Connects the piston rod of a toggle clamp to the toggle's cross pin, and slides 64 mm. Datum: the guide pin's axis; x forward, z up, y across, in mm, clamp shut.

- Guide pin: 5.02, pressed through rod and fork; loose rollers start at y ±9.2.
- Rod end: 9.85 diameter, on z 0, from x −11.65 to 6.35.
- Cross pin: 14.97, turning lightly at x 80.7, z −13, between links 12.3 apart.
- Arm's hub: radius 13, 20 wide, centred at x 54, z 10. The cross pin passes under it.
- Sensor flag: on top at z 10, two M3 at x 13.5, y ±4.5.
- Switch: 5 mm barrel, face at y 9.7, must see the side at x −9, z −16 when open.

The rod pushes with up to 1,571 N. Greased, inside a closed head. 1,000 a year.

Two heights have to be joined: the rod at z 0 and the cross pin 13 mm lower. The fork is a flat profile with a heel and a cranked nose, milled from tempered 42CrMo4 bar, with both pin holes reamed in one set-up so that they stay parallel.

The heel is 18 mm wide, which fits between the rollers and leaves the switch a 0.7 mm gap. It reaches down to z −20.5 so that the whole switch face has steel before it. The rod's hole is 10 mm, a loose fit, and 19 deep, so the pin alone places the rod.

The nose is 12 mm thick between the links. Its back lies 2.5 mm under the hub, and the 9.5 mm eye passes with 0.5 mm. Strength is no issue: the offset puts 1,571 × 13 / 80.7 = 253 N across the nose, and bending and thrust together stay near 35 MPa.

The model, in build123d:

```python
"""Fork, built from the guide pin's axis. The x constants below count from the head's rear face, 90.5 mm behind that axis, so GUIDE_X is taken off them."""

import math
from build123d import *

PITCH = {2: 0.4, 2.5: 0.45, 3: 0.5, 5: 0.8, 6: 1.0, 8: 1.25}
DRILL_POINT = 140
LEAD_IN = 0.4  # chamfer at the mouths of tapped and reamed holes
CROSS_X, TRACK_Z = 171.2, -13  # cross pin with the clamp shut, 1 degree and 0.7 mm past dead centre
GUIDE_X = 90.5  # guide pin with the clamp shut
GUIDE_PIN_D = 5
CROSS_JOURNAL = 15
WEB_T = 12
EYE_R = 9.5
ROOM_Z = 21.5
FORK_X0, FORK_X1, FORK_W, FORK_TOP, FORK_BOTTOM = 79, 110, 18, 10, -20.5
FORK_NOSE = (124, -5.5, 10)  # the corner where its back is cranked down to pass under the arm's hub
ROD_END_D = 10
FORK_HOLE = 19
FLAG_X = 104
FLAG_SCREW_Y = 4.5
FLAG_THREAD = 6
X = Vector(1, 0, 0)
Y = Vector(0, 1, 0)


def rounded_path(corners, closed=True):
    """Lines through the corners (u, v), with an arc at each corner (u, v, radius)."""
    spots, runs = [Vector(*c[:2]) for c in corners], []
    for k, (corner, spot) in enumerate(zip(corners, spots)):
        if len(corner) == 2:
            runs.append((spot,))
            continue
        back, on = (spots[k - 1] - spot).normalized(), (spots[(k + 1) % len(spots)] - spot).normalized()
        half, radius = math.acos(back.dot(on)) / 2, corner[2]
        crown = spot + (back + on).normalized() * radius * (1 / math.sin(half) - 1)
        runs.append((spot + back * radius / math.tan(half), crown, spot + on * radius / math.tan(half)))
    return joined(runs, closed)


def joined(runs, closed):
    edges = []
    for k, run in enumerate(runs):
        if len(run) == 3:
            edges.append(Edge.make_three_point_arc(*run))
        following = runs[(k + 1) % len(runs)][0]
        if (closed or k + 1 < len(runs)) and (following - run[-1]).length > 1e-6:
            edges.append(Edge.make_line(run[-1], following))
    return Wire(edges)


def facing_up(wire):
    face = Face(wire)
    return face if face.normal_at().Z > 0 else -face


def outline(corners):
    return facing_up(rounded_path(corners))


def flank(y):
    """The sketch plane (x, z) that lies y toward the viewer from the fork's middle."""
    return Plane.XZ.offset(y)


def mouth(point, out):
    """The place of a hole or a screw: on a face at point, with out pointing away from the work."""
    return Plane(origin=point, z_dir=out).location


def turned(corners):
    """A solid of revolution about z from corners (radius, z)."""
    with BuildPart() as solid:
        with BuildSketch(Plane.XZ):
            add(outline(corners))
        revolve(axis=Axis.Z)
    return solid.part


def point_of(d):
    return d / 2 / math.tan(math.radians(DRILL_POINT / 2))


def drilled(d, depth, lead=0.0):
    """A drilled or reamed hole with the drill's point below its depth."""
    rim = [(d / 2 + lead, 0), (d / 2, -lead)] if lead else [(d / 2, 0)]
    return turned([(0, 0), *rim, (d / 2, -depth), (0, -depth - point_of(d))])


def tap_drill(d, pitch=None):
    return round(d - (pitch or PITCH[d]) + 1e-6, 2 if d < 3 else 1)


def pilot_depth(d, depth, pitch=None):
    return depth + 1.6 * (pitch or PITCH[d])


def tapped(d, depth, pitch=None, core=None, deep=None):
    """A tapped hole: the thread at its major diameter, and the tap drill beyond it."""
    core, deep = core or tap_drill(d, pitch), deep or pilot_depth(d, depth, pitch)
    lead = min(LEAD_IN, d / 12)
    return turned([(0, 0), (d / 2 + lead, 0), (d / 2, -lead), (d / 2, -depth), (core / 2, -depth), (core / 2, -deep), (0, -deep - point_of(core))])


def reamed_through(d, length, lead=LEAD_IN, far_lead=LEAD_IN):
    far = [(d / 2, far_lead - length), (d / 2 + far_lead, -length)] if far_lead else [(d / 2, -length)]
    return turned([(0, 0), (d / 2 + lead, 0), (d / 2, -lead), *far, (0, -length)])


def fork_outline():
    """From the guide pin: the heel takes the rod, and the nose has the eye for the cross pin."""
    corners = [(FORK_X0, FORK_TOP), (FORK_X0, FORK_BOTTOM), (CROSS_X, FORK_BOTTOM), (CROSS_X, FORK_NOSE[1]), FORK_NOSE, (FORK_X1, FORK_TOP)]
    with BuildSketch() as sketch:
        add(outline([(x - GUIDE_X, *rest) for x, *rest in corners]))
        with Locations((CROSS_X - GUIDE_X, TRACK_Z)):
            Circle(EYE_R)
        fillet(sketch.vertices().filter_by(lambda v: abs(v.X - (CROSS_X - GUIDE_X)) < EYE_R - 1), 8)
    return sketch.sketch


with BuildPart() as fork:
    with BuildSketch(flank(0)):
        add(fork_outline())
    extrude(amount=FORK_W / 2, both=True)
    with Locations(*[(FORK_X1 - GUIDE_X, side * (WEB_T + FORK_W) / 2, 0) for side in (1, -1)]):  # the nose is thinned to lie between the links
        Box(CROSS_X, FORK_W, 2 * ROOM_Z + EYE_R, align=(Align.MIN, Align.CENTER, Align.CENTER), mode=Mode.SUBTRACT)
    with Locations(mouth((CROSS_X - GUIDE_X, -WEB_T / 2, TRACK_Z), -Y)):
        add(reamed_through(CROSS_JOURNAL, WEB_T), mode=Mode.SUBTRACT)
    with Locations(mouth((0, -FORK_W / 2, 0), -Y)):
        add(reamed_through(GUIDE_PIN_D, FORK_W), mode=Mode.SUBTRACT)
    with Locations(mouth((FORK_X0 - GUIDE_X, 0, 0), -X)):
        add(drilled(ROD_END_D, FORK_HOLE, LEAD_IN), mode=Mode.SUBTRACT)
    with Locations(*[(FLAG_X - GUIDE_X, side * FLAG_SCREW_Y, FORK_TOP) for side in (1, -1)]):
        add(tapped(3, FLAG_THREAD), mode=Mode.SUBTRACT)

result = fork.part
```
